- Piston of a hand pump, driven by a lever. Distances are from the floor of the pump bore, where the plunger must stop at the end of each pressure stroke.
- Bore Ø6.8 for the first 0.5, Ø7.00 from there up to 13.5, then an O-ring and backup ring up to 17.5.
- A one-piece gland, bore 7.03, surrounds the plunger from 19 to 42.5. Its inner end is opened to Ø8.8 as far as a shoulder at 28.6, which must end the suction stroke.
- Lever pin: Ø7.95, centre at 54 with the lever closed. It moves out by 8.5 and wanders 0.5 sideways on its arc. The lever's walls are 12 apart inside.
- Push: 3.14 kN when pumping, 4.5 kN if the user leans on the closed lever.
- Mineral oil inside, weather at the lever end.
- Quantity: 5,000 a year.

The rod runs in a seal at 816 bar (3.14 kN on Ø7), so it must be hard, round and smooth. I turn it from 100Cr6, harden it and grind it to Ø6.98, 0.02 mm under the bore. A 1 mm taper to Ø6.3 leads it through the seal and lets it reach the floor through the Ø6.8. With the lever open, 4 mm of full diameter still guide it in the bore.

The head is Ø16, milled to 11 mm thick, which leaves 0.5 mm a side in the lever. It starts 44.5 mm from the tip and clears the gland by 2 mm. Its eye is a slot, 9.2 x 8.2 mm: the 1.25 mm of play lengthways takes up the pin's arc, so the lever does not bend the rod.

With a head on one end, no turned stop could pass the gland. A groove, Ø5.8 x 0.9 mm at 19.3 mm from the tip, takes a bought crescent ring, fitted once the gland is on. The core there carries 4.5 kN at 170 MPa.

The model, in FreeCAD:

```python
"""Plunger."""

import math

import FreeCAD as App
import Part
from FreeCAD import Vector

ROOT_R = 0.8
PUMP_FLOOR = -8.5
WRIST_X = 45.5
PLUNGER_HEAD = 16
FLATS = 11
PLUNGER_D, PLUNGER_ROD, PLUNGER_L, PLUNGER_TIP, PLUNGER_LEAD = 6.98, 44.5, 61.5, 6.3, 1
STOP_D = 8.6
STOP_GROOVE = 5.8
STOP_AT = 19.3
SLOT_W, SLOT_L = 8.2, 9.2  # takes up the pin's arc
CLIP_SLOT = 0.9
PLUNGER_EYE = WRIST_X - PUMP_FLOOR


def ring(outer, inner, start, end):
    base = Vector(0, 0, start)
    return Part.makeCylinder(outer / 2, end - start, base).cut(Part.makeCylinder(inner / 2, end - start, base))


# Half section in the YZ plane, with the root fillet under the head
rod_r = PLUNGER_D / 2
head_r = PLUNGER_HEAD / 2
root_start = Vector(0, rod_r, PLUNGER_ROD - ROOT_R)
root_end = Vector(0, rod_r + ROOT_R, PLUNGER_ROD)
bulge = ROOT_R * (1 - math.sqrt(0.5))
root_mid = Vector(0, rod_r + bulge, PLUNGER_ROD - bulge)

outline = Part.makePolygon([
    root_end,
    Vector(0, head_r, PLUNGER_ROD),
    Vector(0, head_r, PLUNGER_L),
    Vector(0, 0, PLUNGER_L),
    Vector(0, 0, 0),
    Vector(0, PLUNGER_TIP / 2, 0),
    Vector(0, rod_r, PLUNGER_LEAD),
    root_start,
])
root = Part.Arc(root_start, root_mid, root_end).toShape()
section = Part.Face(Part.Wire(outline.Edges + [root]))
plunger = section.revolve(Vector(0, 0, 0), Vector(0, 0, 1), 360)

# Groove for the stop clip
plunger = plunger.cut(ring(STOP_D, STOP_GROOVE, STOP_AT, STOP_AT + CLIP_SLOT))

# Flats on the head
for y in (FLATS / 2, -FLATS / 2 - PLUNGER_HEAD):
    corner = Vector(-PLUNGER_HEAD / 2, y, PLUNGER_ROD)
    plunger = plunger.cut(Part.makeBox(PLUNGER_HEAD, PLUNGER_HEAD, PLUNGER_L, corner))

# Slot for the wrist pin
slot_r = SLOT_W / 2
slot_x = (SLOT_L - SLOT_W) / 2
top, bottom = PLUNGER_EYE + slot_r, PLUNGER_EYE - slot_r
a = Vector(-slot_x, -FLATS, bottom)
b = Vector(slot_x, -FLATS, bottom)
c = Vector(slot_x, -FLATS, top)
d = Vector(-slot_x, -FLATS, top)
slot = Part.Wire([
    Part.LineSegment(a, b).toShape(),
    Part.Arc(b, Vector(SLOT_L / 2, -FLATS, PLUNGER_EYE), c).toShape(),
    Part.LineSegment(c, d).toShape(),
    Part.Arc(d, Vector(-SLOT_L / 2, -FLATS, PLUNGER_EYE), a).toShape(),
])
plunger = plunger.cut(Part.Face(slot).extrude(Vector(0, 2 * FLATS, 0)))

result = plunger
Part.show(result)
```
